This bracket, 300 a year, fixes a robot's elbow motor to the end of the upper arm. From the motor's axis and front face: the case is 57 mm across, with a spigot 41.95 x 2 mm, six M3 threads on a 50 mm circle and a 3 mm dowel on the side away from the arm. Its 35 mm output stands 6 mm ahead and drives a plate there; a lug on that plate, 17.7 to 20.7 mm out and reaching back to 2.3 mm, is 24 degrees long between the centres of its round ends. Its middle position is 226 degrees from the arm, counter-clockwise seen from the front, and it may swing 93 degrees clockwise from there. The other way, where the arm folds, the plate stops against the bracket's neck at 90.3 degrees: beyond 30.3 mm out it steps back to 1 mm ahead of the front face. The arm's two plates end 44.5 mm from the axis and have inner faces 12 and 42 mm behind the front face, with M3 holes 49 and 61.5 mm from the axis and 3 mm dowel holes at 55.25, all 7 mm above and below centre. A plug with its cover reaches 35.2 mm toward the arm, from 32 mm back. A 3.2 mm cable must pass into the arm. Peak torque is 36 N m.

The motor hangs by its front face while the arm's plates lie behind it, so the part is a ring with a neck that turns back into a tongue. I mill it from one block of 6061-T6.

The ring is 5 mm thick, 1 mm clear of the moving plate. Counterbores 2 mm deep sink the screw heads and leave 3 mm to clamp. The spigot seat is 2.3 mm deep; in the remaining 2.7 mm runs a curved track, one end of which stops the lug when the arm is unfolded. When it folds, the moving plate's step meets the neck 2.7 degrees before the lug gets to the other end.

Where the neck leaves the ring it is 5 x 29 mm: 36,000 / (5 × 29² / 6) = 51 MPa at peak torque. A 16 mm blend widens it there.

The tongue is 30 mm wide, from 38 to 66 mm out, so it clears the plug by 2.8. A 7 mm channel lets the cable through. If the four dowels took all the torque, each would carry 36 / (4 × 0.007) = 1,290 N.

The neck steps down to the tongue at 44 mm, which leaves 0.5 to the end of the front plate. The dowels already place that plate: with the step at 44.5, just where the plate ends, there would be no gap, and an error of a tenth would keep it off them.

CAD program (CadQuery, mm):

```python
"""Elbow mount. The motor's axis is y; its front face lies at y = -27 and looks to -y, and the arm is on +x."""

import math
import cadquery as cq

PITCH = {2: 0.4, 2.5: 0.45, 3: 0.5, 4: 0.7}
CLEARANCE = {2: 2.2, 2.5: 2.9, 3: 3.4, 4: 4.5}
COUNTERBORE = {2: 4.1, 3: 6}  # more room round the head than the hole leaves the shank
LOW_HEAD = 2
TIGHT = -0.02
SLIP = 0.02
CASE_D = 57
CASE_PCD, MOUNT_T = 50, 5
SPIGOT_D = 42
SPIGOT_H = 2
PIN_D, PIN_L, PIN_OUT = 3, 8, 3  # the short dowel that clocks the case, and how far it stands out
FLANGE_D = 35
FLANGE_H = 6
RELIEF = 0.3
STOP_PLAY = 0.2  # the play round the lug
STOP_LUG_R, STOP_LUG_ARC = (FLANGE_D + PIN_D) / 2 + STOP_PLAY, 24  # the moving plate's lug runs in a track in the ring's bore: its middle radius, and the degrees between the centres of its round ends
SPIGOT_ROOM = SPIGOT_H + RELIEF  # depth of the spigot's seat behind a stop's track
FORK = 33
WEB = 15
J3_MIDDLE = 90
J3_SWING = 93
HOOK_ANGLE = 136
SCREW_ROW = 7
CABLE_WAY = 7
NECK_END, NECK_STEP, NECK_BLEND = 41, 44, 16  # from the motor's axis; the step stays 0.5 clear of the arm's front plate
TONGUE_FROM, TONGUE_TO, TONGUE_SCREWS, CHANNEL_FLOOR = 38, 66, (49, 61.5), -10.5
ELBOW_NECK = 14.5
BIG_FACE = FLANGE_H - FORK
TONGUE_PIN = sum(TONGUE_SCREWS) / 2  # dowels between the screws line up each plate's bore


def side(y):
    """The xz plane at y; its normal points to -y."""
    return cq.Workplane("XZ", origin=(0, y, 0))


def drill(body, y, way, seats, d, depth):
    """Round holes that start at y and run to +y (way = 1) or -y (way = -1)."""
    return body.cut(side(y).pushPoints(seats).circle(d / 2).extrude(-way * depth))


def tap(body, y, way, seats, d, depth):
    """A blind thread, drilled two pitches deeper."""
    body = drill(body, y, way, seats, d, depth)
    return drill(body, y, way, seats, d - PITCH[d], depth + 2 * PITCH[d])


def ream(body, y, way, seats, d, depth):
    """A blind hole for a dowel, drilled a little deeper."""
    body = drill(body, y, way, seats, d, depth)
    return drill(body, y, way, seats, round(d - 0.2, 1), depth + 0.5)


def case_holes(body, face, bore_depth=MOUNT_T):
    """What a mount needs on an actuator's front face: a bore for the spigot, a hole for the dowel, six counterbored holes."""
    body = drill(body, face, -1, [(0, 0)], SPIGOT_D, bore_depth)
    body = ream(body, face, -1, [(-CASE_PCD / 2, 0)], PIN_D + SLIP, PIN_OUT + 0.2)
    return (
        body.copyWorkplane(side(face - MOUNT_T))
        .polarArray(CASE_PCD / 2, 30, 360, 6)
        .cboreHole(CLEARANCE[3], COUNTERBORE[3], LOW_HEAD, depth=MOUNT_T)
    )


def stop_track(face, radius, angle, swing):
    """The room that a stop pin sweeps to both sides of that angle, with the disc inside it."""
    half = swing - math.degrees(STOP_PLAY / radius)
    inner = radius - PIN_D / 2 - STOP_PLAY
    outer = radius + PIN_D / 2 + STOP_PLAY

    def at(r, degrees):
        return r * math.cos(math.radians(degrees)), r * math.sin(math.radians(degrees))

    slot = (
        side(face)
        .moveTo(*at(outer, angle - half))
        .threePointArc(at(outer, angle), at(outer, angle + half))
        .tangentArcPoint(at(inner, angle + half), relative=False)
        .threePointArc(at(inner, angle), at(inner, angle - half))
        .tangentArcPoint(at(outer, angle - half), relative=False)
        .close()
        .extrude(MOUNT_T)
    )
    return slot.union(side(face).circle(radius - PIN_D / 2).extrude(MOUNT_T))


def mount_ring(face, half):
    """A motor mount's ring, with its neck on +x."""
    neck = side(face).center(NECK_STEP / 2, 0).rect(NECK_STEP, 2 * half).extrude(MOUNT_T)
    return (
        side(face)
        .circle(CASE_D / 2)
        .extrude(MOUNT_T)
        .union(neck)
        .edges("|Y")
        .filter(lambda e: 0 < e.Center().x < CASE_D / 2 - 0.01)
        .fillet(NECK_BLEND)
    )


def web_seats(xs):
    return [(x, z) for x in xs for z in (-SCREW_ROW, SCREW_ROW)]


ELBOW_TRACK = (HOOK_ANGLE + 180 - J3_MIDDLE, J3_SWING + STOP_LUG_ARC / 2)
half = ELBOW_NECK
face = BIG_FACE

tongue = (
    cq.Workplane("XY")
    .polyline([
        (CASE_D / 2 + 1, face),
        (NECK_STEP, face),
        (NECK_STEP, -WEB),
        (TONGUE_TO, -WEB),
        (TONGUE_TO, WEB),
        (TONGUE_FROM, WEB),
        (TONGUE_FROM, CHANNEL_FLOOR),
        (CASE_D / 2 + 1, CHANNEL_FLOOR),
    ])
    .close()
    .extrude(half, both=True)
)
part = mount_ring(face, half).union(tongue)
part = part.edges("|Z").edges("<Y").chamfer(NECK_STEP - NECK_END)

# the harness runs in this channel
channel = cq.Workplane("XY", origin=(TONGUE_FROM, CHANNEL_FLOOR, 0)).box(
    TONGUE_TO, 2 * WEB, CABLE_WAY, centered=(False, False, True)
)
part = part.cut(channel)

part = case_holes(part, face, SPIGOT_ROOM)
part = part.cut(stop_track(face, STOP_LUG_R, *ELBOW_TRACK))
for hand in (-1, 1):
    part = tap(part, hand * WEB, -hand, web_seats(TONGUE_SCREWS), 3, 6.8)
    part = ream(part, hand * WEB, -hand, web_seats([TONGUE_PIN]), PIN_D + TIGHT, PIN_L - PIN_OUT)

result = part
```
